Output member of a planetary stage, and at the same time half of an automatic gear change, in a prosthetic hand.
- Planets: three, 3 mm wide, bored 2.00 mm, 4.95 mm from the axis, Z 13.55 to 16.55. The housing's wall lies at Z 13.4.
- The sun gear, 2.92 mm across, reaches to Z 17.7.
- Gear change: a coil spring of 12.7 mm outside, from Z 17.7 to about 25, turns inside this part. Up to Z 19.8 it stays on a hub on the sun; above that it expands under load by 0.15 mm all round and must then grip and drive with it.
- A half collar of 12.95 mm runs inside it from Z 24.65 to 25.75 and keeps it central.
- Room: from Z 21 the surrounding cap has a 15.0 mm bore, closed at Z 25.85.
- Torque 1.07 N m. Greased.
- 2,000 a year.

Two jobs meet here: carrying planets on one side and being gripped by a spring on the other. I make both in one piece, a cup with three posts on its floor, so no joint has to pass 1.07 N m.

The cup's bore is 13.0 mm. That gives the spring its 0.15 mm and lets the half collar run with 0.05 mm of play. The outside is 14.8 mm, which leaves a 0.9 mm wall and clears the cap. Since the spring rubs as it takes hold, the part is 42CrMo4 hardened to 50 HRC, with the bore ground. A grinding wheel can't finish a square corner at the floor, and the spring's first turn lies only 0.1 mm above the floor. So the bore has a groove in its wall, right at the floor, 1 mm wide and 0.2 mm deep, in which the wheel runs out; 0.7 mm of wall stays round it. The groove ends at Z 18.6, below the turns that must grip.

The posts are milled from the solid, 1.94 mm thick. Each takes 1.07 N m / 4.95 mm / 3 = 72 N, 1.6 mm from its root, which bends it with 160 MPa. Pressed-in pins would have only the 0.95 mm floor to sit in.

A 3.1 mm hole through the floor clears the sun.

The model, in FreeCAD:

```python
"""Planet carrier."""

import math
import FreeCAD as App
import Part
from FreeCAD import Vector

SUN_GEAR = (0.3, 7, 0.6)
PLANET_GEAR = (0.3, 26, -0.6)
SEAT_D = 20
POST_D = 1.94
PLANET_ORBIT = SUN_GEAR[0] * (SUN_GEAR[1] + PLANET_GEAR[1]) / 2
COIL_WIRE = 0.7
DRUM_D = 11.3
SHIFT_GAP = 0.15
CUP_BORE = DRUM_D + 2 * (COIL_WIRE + SHIFT_GAP)
CARRIER_POSTS, CARRIER_DISC, CUP_FLOOR, CUP_END, CUP_D, CARRIER_BORE = 13.5, 16.65, 17.6, 25.75, 14.8, 3.1
CUP_RELIEF_W, CUP_RELIEF_DEPTH = 1, 0.2  # the groove at the floor, in which the grinding wheel runs out
CUP_RELIEF_D = CUP_BORE + 2 * CUP_RELIEF_DEPTH
CARRIER_PROFILE = [(CUP_D, CARRIER_POSTS), (CUP_D, CUP_END, 0.2), (CUP_BORE, CUP_END, 0.2), (CUP_BORE, CUP_FLOOR + CUP_RELIEF_W), (CUP_RELIEF_D, CUP_FLOOR + CUP_RELIEF_W), (CUP_RELIEF_D, CUP_FLOOR),
                   (CARRIER_BORE, CUP_FLOOR), (CARRIER_BORE, CARRIER_POSTS)]


def chamfered(profile):
    """A profile's corners as (diameter, z), with its chamfers cut."""
    points = []
    for before, (d, z, *cut), after in zip([profile[-1], *profile], profile, [*profile[1:], profile[0]]):
        for other in (before, after) if cut else ():
            share = cut[0] / math.hypot((other[0] - d) / 2, other[1] - z)
            points.append((d + (other[0] - d) * share, z + (other[1] - z) * share))
        points += [] if cut else [(d, z)]
    return points


def half_section(profile):
    points = [Vector(d / 2, 0, z) for d, z in chamfered(profile)]
    return Part.Face(Part.makePolygon([*points, points[0]]))


def posts_room(orbit, low, high):
    """What is milled away round a carrier's three posts."""
    room = Part.makeCylinder(SEAT_D / 2, high - low, Vector(0, 0, low))
    for i in range(3):
        angle = math.radians(120 * i)
        center = Vector(orbit * math.cos(angle), orbit * math.sin(angle), low)
        room = room.cut(Part.makeCylinder(POST_D / 2, high - low, center))
    return room


carrier = half_section(CARRIER_PROFILE).revolve(Vector(0, 0, 0), Vector(0, 0, 1), 360)
carrier = carrier.cut(posts_room(PLANET_ORBIT, CARRIER_POSTS, CARRIER_DISC))

result = carrier
Part.show(result)
```
